Under the 2 mm deck of a buoy, this part passes the pull of a lifting eye, up to 3 kN upwards, to the underside of a stiff hatch ring that stands on the deck and ends at radius 188 mm. Measured from the buoy's axis, the eye's M6 screw comes up through the part at radius 198 mm, and two of the ring's M6 screws come down at radius 174 mm, 15° to either side, reaching 11 mm below the deck. A weld and the deck's opening take the space inside radius 158 mm, and the hull's corner ring begins at 213 mm; the place is later filled with foam, and 48 are needed a year.

The eye's screw lies 10 mm outside the ring's edge, so the part works as a short lever under the deck. Hooked inside that edge by the ring's two screws, it turns a pull on thin sheet into bearing on a thick ring.

It is laser-cut from 10 mm 5052 plate, then drilled and tapped. At the ring's edge the moment is 3000 x 10 = 30 N m. The pull comes from one screw head 10 mm wide and spreads at about 45°, so some 30 mm of the part's width carries it there: 30,000 / (30 x 10² / 6) = 60 MPa, well under the 160 MPa that 5052-H32 bears before it yields. The two inner screws, 20 mm inside the edge, each hold 30,000 / 20 / 2 = 750 N. The 10 mm thickness gives their threads full engagement, so no nuts are needed in a place that is foamed shut.

The outline is an arc from radius 160 to 212 mm, which stays clear of the weld inside and the corner ring outside. The eye's screw has a plain 6.6 mm hole.

The part in CadQuery (millimetres):

```python
"""Eye pad."""

import math
import cadquery as cq


def sin(degrees):
    return math.sin(math.radians(degrees))


def cos(degrees):
    return math.cos(math.radians(degrees))


RING_EDGE = 10  # from the deck's outer rivet row to the inner edge of the hull's corner ring
DECK_ROW_R = 223
EYE_LEG_R = 198  # where the lifting eye's screw comes up
EYE_PAD_FROM, EYE_PAD_W, EYE_PAD_T = 160, 116, 10
HATCH_SCREW_R, HATCH_SCREWS, HATCH_SCREW_START = 174, 12, 15  # the hatch ring's M6 screws, two of which go into each pad
CLEARANCE = {3: 3.4, 4: 4.5, 5: 5.5, 6: 6.6, 8: 9, 10: 11}


def polar(r, bearing):
    return (r * cos(bearing), r * sin(bearing))


def circle_of(r, count, start=0):
    return [polar(r, start + 360 * k / count) for k in range(count)]


HATCH_SCREW_SPOTS = circle_of(HATCH_SCREW_R, HATCH_SCREWS, HATCH_SCREW_START)
PAD_SCREW_SPOTS = [(x, y) for x, y in HATCH_SCREW_SPOTS if x > 0 and abs(y) < EYE_PAD_W / 2]


def eye_pad_outline():
    outer_r = DECK_ROW_R - RING_EDGE - 1
    half_w = EYE_PAD_W / 2
    inner_x = math.sqrt(EYE_PAD_FROM**2 - half_w**2)
    outer_x = math.sqrt(outer_r**2 - half_w**2)
    return (
        cq.Workplane("XY")
        .moveTo(inner_x, -half_w)
        .lineTo(outer_x, -half_w)
        .threePointArc((outer_r, 0), (outer_x, half_w))
        .lineTo(inner_x, half_w)
        .threePointArc((EYE_PAD_FROM, 0), (inner_x, -half_w))
        .close()
    )


pad = (
    eye_pad_outline()
    .extrude(EYE_PAD_T)
    .edges("|Z")
    .fillet(EYE_PAD_T / 2)
    .faces(">Z")
    .workplane(origin=(0, 0, 0))
    .pushPoints([(EYE_LEG_R, 0)])
    .hole(CLEARANCE[6])
    .faces(">Z")
    .workplane(origin=(0, 0, 0))
    .pushPoints(PAD_SCREW_SPOTS)
    .hole(6)
)

result = pad
```
